- Job: takes a diesel's power from a belt and turns the hydraulic pumps of a loader.
- Datum: the shoulder on the pump shaft, 36 mm in diameter.
- Shaft beyond it: 25.4 mm nominal, 43 mm long, with a 6.35 mm key whose top is 15.5 mm from the axis. The end is tapped M10 for a bolt and a 40 mm washer, which must clamp the pulley and not the shaft.
- Belt: banded, three 5VX ribs at 17.5 mm pitch, middle rib 30 mm from the datum.
- Speed: 2,700 rpm from an engine pulley of 180 mm outside diameter at 2,400 rpm.
- Power: up to 60 kW. Pulled down in speed, the engine gives up to 300 Nm.
- Room: bolt heads stand 2.5 mm behind the datum at 73 mm radius. A guard lies 66 mm in front of it.
- Oily, dusty engine bay.
- 150 a year.

The speed ratio sets the outside diameter: 180 × 2,400 / 2,700 = 160 mm. At 150 a year I turn it from C45 bar, groove it, broach the keyway and zinc plate it. A casting would need a pattern and the same machining.

The back is flat on the datum, because the bolt heads leave no room behind it. The rim is 60 mm wide, so the middle groove sits at 30. The grooves are 15.2 mm wide at the top, 15 deep and 38° in angle, which leaves 2 mm under the belt's 13 mm ribs.

The hub is 44 mm long, 1 mm more than the shaft's seat, so the washer presses on the pulley. In front of it the rim is hollowed to 112 mm diameter, which makes room for washer and bolt head and leaves 9 mm under the grooves.

60 kW at 2,700 rpm is 212 Nm. The engine's peak of 300 Nm puts more on the pulley: 300 × 160 / 180 = 267 Nm. On the key's flank that is about 160 MPa, which C45 bears.

The part in CadQuery (millimetres):

```python
"""Pump pulley."""

import math
import cadquery as cq

VEES = (-17.5, 0, 17.5)
VEE_TOP = 15.2
VEE_DEPTH = 15
VEE_ANGLE = 38
PUMP_PULLEY_R = 80
PULLEY_HALF = 30
PUMP_HUB = 44
PUMP_SHAFT_D = 25.4
KEY_W = 6.35
KEYWAY = 15.7
CHAMFER = 1


def vee(depth):
    """Half the width of a pulley's groove, so far down."""
    return VEE_TOP / 2 - depth * math.tan(math.radians(VEE_ANGLE / 2))


def vee_section(radius, middle, depth):
    """The corners (radius, along the axis) of the three grooves."""
    return [(radius - down, middle + z + way * vee(down)) for z in VEES for way, down in ((-1, 0), (-1, depth), (1, depth), (1, 0))]


def pulley(radius, bore, hub):
    rim = radius - VEE_DEPTH - 9
    width = 2 * PULLEY_HALF
    section = [
        (bore / 2, CHAMFER),
        (bore / 2 + CHAMFER, 0),
        (radius - CHAMFER, 0),
        (radius, CHAMFER),
        *vee_section(radius, PULLEY_HALF, VEE_DEPTH),
        (radius, width - CHAMFER),
        (radius - CHAMFER, width),
        (rim + CHAMFER, width),
        (rim, width - CHAMFER),
        (rim, hub),
        (bore / 2 + CHAMFER, hub),
        (bore / 2, hub - CHAMFER),
    ]
    return cq.Workplane("XZ").polyline(section).close().revolve(360, (0, 0, 0), (0, 1, 0))


def make_pump_pulley():
    keyway = (
        cq.Workplane("XY", origin=(0, 0, -1))
        .box(KEYWAY, KEY_W, PUMP_HUB + 2, centered=(False, True, False))
    )
    return pulley(PUMP_PULLEY_R, PUMP_SHAFT_D, PUMP_HUB).cut(keyway)


result = make_pump_pulley()
```
